For a toy's drive motor: the first gear, fixed on the motor's shaft, giving a 2.5:1 reduction. The motor runs at 9,600 rpm with 0.8 mN m and stalls at about 4 mN m.

Distances are from the motor's front face, along the shaft.
- Shaft: 2 mm, knurled, ending at 10 mm. The motor's nose reaches 1.7 mm.
- Mating wheel: acetal, 25 teeth, module 0.5, 20°, profile shift -0.3, its axis 8.75 mm away. Its teeth lie between 4.0 and 6.5 mm.

The motor is lowered on to the gear train with the pinion already fitted, and nobody can see the mesh at that moment. The gears are greased. Output is 100,000 toys a year, one pinion each.

Twenty-five teeth at 2.5:1 leaves 10, few enough for the cutter's shape to eat into the tooth roots. A profile shift of +0.3 reduces that and matches the wheel's -0.3, so the centres stay at 8.75 mm. It also leaves 1.05 mm of plastic between tooth root and bore.

I choose moulded PA6: it is tough enough to be pressed on a knurl, and it is unlike the acetal wheel, which helps wear. Load hardly counts, since at stall the teeth carry only 4 / 2.5 = 1.6 N.

The pinion is 5 mm long, from 2.0 to 7.0 mm. That clears the motor's nose by 0.3 mm and overhangs the wheel on both sides. The end that goes in first is coned over its first 0.8 mm. This eases the teeth into the wheel's gaps, but can't turn them to face one: the cone still has a radius of 2.35 mm at its end, and the wheel's tips come within 8.75 - 6.6 = 2.15 mm of the pinion's axis, so tooth can land on tooth. Whoever lowers the motor must therefore turn one of the toy's driven wheels gently until the pinion drops in, and not press it down before that. The cone also trims the tooth tips over the last 0.3 mm of the wheel's 2.5 mm face, which so small a load allows. The 1.95 mm bore grips the shaft, and a 0.3 mm lead-in at each end starts it straight.

The model, in CadQuery:

```python
"""Pinion. z = 0 is the end that goes in first, 7.0 mm from the motor's front face; z runs toward the motor."""

import math
import cadquery as cq

PRESSED = 1.95
LEAD_IN = 0.3
MODULE, SHIFT = 0.5, 0.3  # each pinion has this profile shift, and its wheel as much the other way
PINION_T = 10
PINION_L = 5
PINION_D = MODULE * (PINION_T + 2 + 2 * SHIFT)


def polar(distance, angle):
    return (distance * math.cos(math.radians(angle)), distance * math.sin(math.radians(angle)))


def teeth_plan(teeth, shift):
    """Involute teeth of 20 degrees, the first on x; the wheels carry most of the backlash."""
    pitch = MODULE * teeth / 2
    base, root, tip = pitch * math.cos(math.radians(20)), pitch + (shift - 1.25) * MODULE, pitch + (shift + 1) * MODULE
    involute = lambda r: math.sqrt(max(r / base, 1) ** 2 - 1) - math.acos(min(base / r, 1))
    thick = MODULE * (math.pi / 2 + 2 * shift * math.tan(math.radians(20))) - 0.03
    flank = lambda r, k, side: polar(r, 360 * k / teeth + side * math.degrees(thick / 2 / pitch + involute(pitch) - involute(r)))
    foot = max(base, root + 0.05)
    middle = (foot + tip) / 2
    plan = cq.Workplane("XY").moveTo(*flank(root, 0, -1))
    for k in range(teeth):
        plan = (
            plan.lineTo(*flank(foot, k, -1))
            .threePointArc(flank(middle, k, -1), flank(tip, k, -1))
            .lineTo(*flank(tip, k, 1))
            .threePointArc(flank(middle, k, 1), flank(foot, k, 1))
            .lineTo(*flank(root, k, 1))
        )
        if k < teeth - 1:
            plan = plan.lineTo(*flank(root, k + 1, -1))
    return plan.close()


r = PINION_D / 2
bore = PRESSED / 2

# the teeth lead into mesh, and the bore has a lead-in at both ends
blank = (
    cq.Workplane("XZ")
    .polyline([
        (bore + LEAD_IN, 0),
        (r - 0.8, 0),
        (r + 0.2, 1),
        (r + 0.2, PINION_L),
        (bore + LEAD_IN, PINION_L),
        (bore, PINION_L - LEAD_IN),
        (bore, LEAD_IN),
    ])
    .close()
    .revolve(360, (0, 0, 0), (0, 1, 0))
)

result = teeth_plan(PINION_T, SHIFT).extrude(PINION_L).intersect(blank)
```
